To set the mesh between pinion and rack on a robot track, the plate that carries the reducer is pushed toward the rack at two points, and each needs a fixed abutment for an M8 set screw (120 a year). The abutment sits under a steel finger of the carriage, 36 mm wide and 24 mm thick; with the finger's underside and free end as datum, the plate's edge faces it 32 mm back from the end, and the plate reaches from 0 to 18 mm below the underside. At peak drive force the teeth press the plate back with 3.1 kN, shared by both points, and adjustment covers 4 mm.

Each screw may have to hold about 1.6 kN, and it should press near the middle of the 18 mm plate edge. A 20 mm square bar under the finger puts the thread's axis 10 mm down, 1 mm off that middle.

The block is as long as the finger is wide, 36 mm. It takes up 20 of the 32 mm between finger end and plate. About 10 mm stays open in front of the plate's edge, more than the 4 mm of adjustment.

The M8 thread runs through the full 20 mm. Two M6 screws come down through the finger, 22 mm apart, one on each side of the set screw, with 4 mm of steel between the holes. The 1.6 kN acts 10 mm below the joint and tips the block with 16 N m, about 0.8 kN of pull on each M6.

S235 is ample. The block is sawn, drilled, tapped and blackened.

The model, in FreeCAD:

```python
"""Push block.

z = 0 is its top, which bears on the finger's underside. x = 0 is its middle, 12 mm back from the finger's free end; the plate lies toward -x.
"""

import FreeCAD as App
import Part
from FreeCAD import Vector

RIGHT = Vector(1, 0, 0)
SIDES = (-1, 1)
FINGER_YS = (66, 102)
PUSH_W = 20
PUSH_L = FINGER_YS[1] - FINGER_YS[0]
PUSH_PITCH = 22

block = Part.makeBox(PUSH_W, PUSH_L, PUSH_W, Vector(-PUSH_W / 2, -PUSH_L / 2, -PUSH_W))
for s in SIDES:
    block = block.cut(Part.makeCylinder(6 / 2, PUSH_W + 2, Vector(0, s * PUSH_PITCH / 2, -PUSH_W - 1)))
block = block.cut(Part.makeCylinder(8 / 2, PUSH_W + 2, Vector(-PUSH_W / 2 - 1, 0, -PUSH_W / 2), RIGHT))

result = block
Part.show(result)
```
